Middle gear of the two-stage drive between a small motor and a brush roller.
- The motor's PA6 pinion has 15 teeth of module 0.6 and lies 27.0 mm away.
- The roller's PA6 gear has 34 teeth of module 0.6, lies 16.5 mm away and is 4.2 mm wide.
- From the drive's mounting face, the roller's gear lies at 7.0 to 11.2 mm and the pinion at 11.4 to 16.1 mm.
- It turns on a fixed 3 mm steel pin between bosses at 6.2 and 16.0 mm, inside a round case of 47.7 mm.
- The roller runs at 1,200 rpm and takes 0.28 N m when it jams.
- It should run quietly with grease put in once.
- 60,000 a year.

The centre distances settle the teeth: 2 × 27.0 / 0.6 − 15 = 75 toward the motor, and 2 × 16.5 / 0.6 − 34 = 21 toward the roller. Together that is 75/15 × 34/21 = 8.1:1.

Both gears are one acetal moulding. Acetal runs well on a steel pin and against PA6, and one piece can't slip between its two stages. The bore is 3.15 mm.

A jammed roller puts 0.28 × 21/34 = 0.17 N m on this gear, or 27 N at the small gear's 6.3 mm pitch radius. Over 4.2 mm of tooth that bends the root with about 33 MPa, which acetal bears for a moment.

The small gear is 5.4 mm wide, the large one 4 mm. The large one is cored 2 mm deep between hub and rim, so that it shrinks evenly and stays round. At 9.4 mm long it has 0.2 mm of play at each boss.

The part in CadQuery (millimetres):

```python
"""Roller idler."""

import math
import cadquery as cq

FINE = 0.6
BACKLASH = 0.12
ROLLER_SPUR = 75
ROLLER_PINION = 21


def polar(r, angle, x=0, y=0):
    return x + r * math.cos(math.radians(angle)), y + r * math.sin(math.radians(angle))


def gear(module, teeth, start, end, thinner=BACKLASH / 2, tip=1, root=1.25):
    """20 degree involute teeth, the first on +x."""
    pitch, pressure = module * teeth / 2, math.radians(20)
    base, top, bottom = pitch * math.cos(pressure), pitch + tip * module, pitch - root * module

    def involute(a):
        return math.tan(a) - a

    def half(r):
        return math.degrees(
            (math.pi * module / 2 - thinner) / (2 * pitch)
            + involute(pressure)
            - involute(math.acos(min(base / r, 1)))
        )

    foot = max(base, bottom)
    flank = (foot, (foot + top) / 2, top)
    step = 360 / teeth
    outline = cq.Workplane("XY", origin=(0, 0, start)).moveTo(*polar(foot, -half(foot)))
    for k in range(teeth):
        at = k * step
        up = [polar(r, at - half(r)) for r in flank]
        down = [polar(r, at + half(r)) for r in flank[::-1]]
        if k > 0:
            outline = outline.lineTo(*up[0])
        outline = (
            outline.threePointArc(up[1], up[2])
            .lineTo(*down[0])
            .threePointArc(down[1], down[2])
        )
        if foot > bottom:
            outline = outline.lineTo(*polar(bottom, at + half(foot)))
            outline = outline.lineTo(*polar(bottom, at + step - half(foot)))
    return outline.close().extrude(end - start)


def dished(teeth, face, floor):
    """Cores a spur gear between its hub and its rim."""
    rim, hub = (FINE * teeth - 5) / 2, 7 / 2
    slope = (face - floor) * math.tan(math.radians(3))
    return (
        cq.Workplane("XZ")
        .polyline([(hub, face), (rim, face), (rim - slope, floor), (hub + slope, floor)])
        .close()
        .revolve(360, (0, 0, 0), (0, 1, 0))
    )


bore = cq.Workplane("XY", origin=(0, 0, 6)).circle(3.15 / 2).extrude(10)

result = (
    gear(FINE, ROLLER_PINION, 6.4, 11.8)
    .union(gear(FINE, ROLLER_SPUR, 11.8, 15.8))
    .cut(dished(ROLLER_SPUR, 15.8, 13.8))
    .cut(bore)
)
```
